We need to close the front right and rear left ends of a pallet shuttle's side shoulders. Right and left are as seen by someone who stands ahead of the vehicle and faces its front. Measure x outward from the vehicle's centreline, y from its middle toward that end, and z up from its underside.

The shoulder is 4 mm steel sheet and ends at y = 394. Its outer side is at x = 507, and its skirt slopes inward from (x 507, z 137) to (449, 105). Its top plate, with the underside at z = 198, already stops at y = 380, where the lifting strip ends. That gap needs covering inward to x = 368. The hull beside it runs on past the shoulder; its side is at x = 446 and its top at z = 180.

A buffer nose, 52 across, stands on the end at x = 479, z = 155, held by an M8 screw from behind. Hitting the lane's stop puts 217 J into it over about 60 mm. Indoor use, 600 a year.

The cap has to close an end and a top gap, and carry the nose. 217 J over 60 mm is 3.6 kN on average, and the peak is higher. I use 4 mm S235, the shoulder's own thickness, which welds to it evenly; whether the wall dents at that peak is to be tested.

One laser-cut blank with one bend does both jobs. From the strip's end at y = 380 the sheet falls at 50 degrees to y = 394, then drops as an upright end wall. The wall covers only x = 446.5 to 507, which leaves 0.5 to the hull's side. The slanted part runs on inward to x = 368. There it is cut off where the bend begins, so its lower edge stays about 2.5 above the hull's top.

The wall's lower edge follows the skirt's slope, so the two can be welded along it. A 9 mm hole takes the nose's M8 screw, and the nose's 52 mm base lies flat on the wall but for about 1 mm at its top, where the bend begins.

The model, in CadQuery:

```python
"""Mirrored shoulder cap, as it sits at the front right. The front is toward -y here, so y has the opposite sign to the brief's."""

import math
import cadquery as cq

HULL_X = 446  # half width
TOP = 180
PLATE = 4
SHOULDER_X, SHOULDER_TOP, SHOULDER_END = 507, 202, 394
UNDER_DECK = SHOULDER_TOP - PLATE
SKIRT, SKIRT_TIP = (SHOULDER_X, 137), (449, 105)
CAP_SLANT, CAP_X = 50, 368
DECK = (85, 760, 6)
NOSE_X = 479
NOSE_Z = 155
AXLE_Z = 148
WHEEL_D = 100
TYRE_SET = 0.1  # the middle of each tread flattens so far under the shuttle's weight
RUN_Z = AXLE_Z - WHEEL_D / 2 + TYRE_SET
CLEAR = {3: 3.4, 4: 4.5, 5: 5.5, 6: 6.6, 8: 9, 10: 11}  # clearance holes

CAP_SECTION = [(DECK[1] / 2, UNDER_DECK), (SHOULDER_END, UNDER_DECK - (SHOULDER_END - DECK[1] / 2) * math.tan(math.radians(CAP_SLANT))), (SHOULDER_END, RUN_Z)]


def shoulder_cap():
    """The cap at the right shoulder's rear end, in the hull's frame."""
    angle = math.radians(CAP_SLANT)
    knee, slant, inner = cq.Vector(0, *CAP_SECTION[1]), cq.Vector(0, math.cos(angle), -math.sin(angle)), HULL_X + 0.5
    (top_y, top_z), (knee_y, knee_z), (end_y, end_z) = CAP_SECTION
    outer_knee = (knee_y + PLATE, knee_z + PLATE * math.tan((math.pi / 2 - angle) / 2))
    outer_top = (top_y + PLATE * math.sin(angle), top_z + PLATE * math.cos(angle))
    middle = (CAP_X + SHOULDER_X) / 2

    cap = (
        cq.Workplane("YZ")
        .workplane(offset=CAP_X)
        .polyline(CAP_SECTION + [(end_y + PLATE, end_z), outer_knee, outer_top])
        .close()
        .extrude(SHOULDER_X - CAP_X)
        .edges(cq.selectors.NearestToPointSelector((middle, knee_y, knee_z)))
        .fillet(PLATE)
        .edges(cq.selectors.NearestToPointSelector((middle, *outer_knee)))
        .fillet(2 * PLATE)
    )

    skirt = cq.Workplane("XZ", origin=(0, SHOULDER_END, 0))
    below = (
        skirt.polyline([(inner, SKIRT_TIP[1]), SKIRT_TIP, SKIRT, (SHOULDER_X, RUN_Z), (inner, RUN_Z)])
        .close()
        .extrude(-PLATE)
    )
    hole = skirt.moveTo(NOSE_X, NOSE_Z).circle(CLEAR[8] / 2).extrude(-PLATE)

    # over the hull only the slant is left
    over_hull = cq.Workplane(cq.Plane(origin=knee - slant * 1.5, xDir=(1, 0, 0), normal=slant)).box(
        inner, TOP, TOP, centered=(False, True, False)
    )
    return cap.cut(below).cut(hole).cut(over_hull)


result = shoulder_cap().mirror("XZ")
```
